Each fork end of a pallet truck has a bumper that slides in on two steel guides. This bush carries one guide.

Take y = 0 at the front wall's front face, forward positive. The front wall is 9.5 mm thick. A second wall lies from y -49.65 to -56. Both have 18 mm holes, reamed in line.

The guide is a shoulder screw with a 12 mm ground shank (11.97 mm), sliding 40 mm. Its 18 mm head comes forward against the bush's rear end and so stops the bumper at rest. A coil spring, 16.5 mm outside, stands round the guide in front and pushes back on the bush with 11 N at rest and 64 N when pushed home.

Blows often land off-centre, and nobody will oil it. Floor dust gets in. 1200 a year.

Off-centre blows tip the guide in its bore, so length matters most. The bush spans both walls and is 60 mm long. With a 12.1 mm bore the guide has 0.13 mm of play, a tilt of only 0.13/60, or 2 mm per metre.

Phosphor bronze runs on the ground steel shank at these low forces without regular oiling. The bush is turned from bar, then drilled and reamed.

A flange of 22 x 2 mm sits on the front wall and gives the spring a full seat. It also stops the bush from being driven through.

Two tight fits in line would be hard to press. Only the front 9 mm behind the flange is oversize, at 18.05 mm. The rest is 17.97 mm, slips through both holes, and is set in the second wall with retaining compound. The tail stands 2 mm out behind that wall, so the guide's head lands on bronze and not on the plate.

The model, in FreeCAD:

```python
"""Toe bush. z = 0 is the flange's front face and z runs backward, so the brief's y is 2 - z."""

import FreeCAD as App
import Part
from FreeCAD import Vector


def turned(profile):
    """A solid turned about z from (diameter, z) points, with z rising."""
    parts = []
    for (d1, z1), (d2, z2) in zip(profile, profile[1:]):
        if z1 == z2:
            continue
        if d1 == d2:
            parts.append(Part.makeCylinder(d1 / 2, z2 - z1, Vector(0, 0, z1)))
        else:
            parts.append(Part.makeCone(d1 / 2, d2 / 2, z2 - z1, Vector(0, 0, z1)))
    return parts[0].multiFuse(parts[1:]).removeSplitter()


TOE_GUIDE_D = 12
TOE_BUSH_L = 60
TOE_FLANGE = 2
TOE_BUSH_D, TOE_BUSH_BORE = 18, TOE_GUIDE_D + 0.1
TOE_BUSH = [(0, 0), (22, 0), (22, TOE_FLANGE), (TOE_BUSH_D + 0.05, TOE_FLANGE), (TOE_BUSH_D + 0.05, 11), (TOE_BUSH_D - 0.03, 12), (TOE_BUSH_D - 0.03, TOE_BUSH_L - 0.5),
            (TOE_BUSH_D - 1, TOE_BUSH_L), (0, TOE_BUSH_L)]  # pressed into the front wall; its tail is set in the second wall with retaining compound

bush = turned(TOE_BUSH)
bush = bush.cut(Part.makeCylinder(TOE_BUSH_BORE / 2, TOE_BUSH_L))

result = bush
Part.show(result)
```
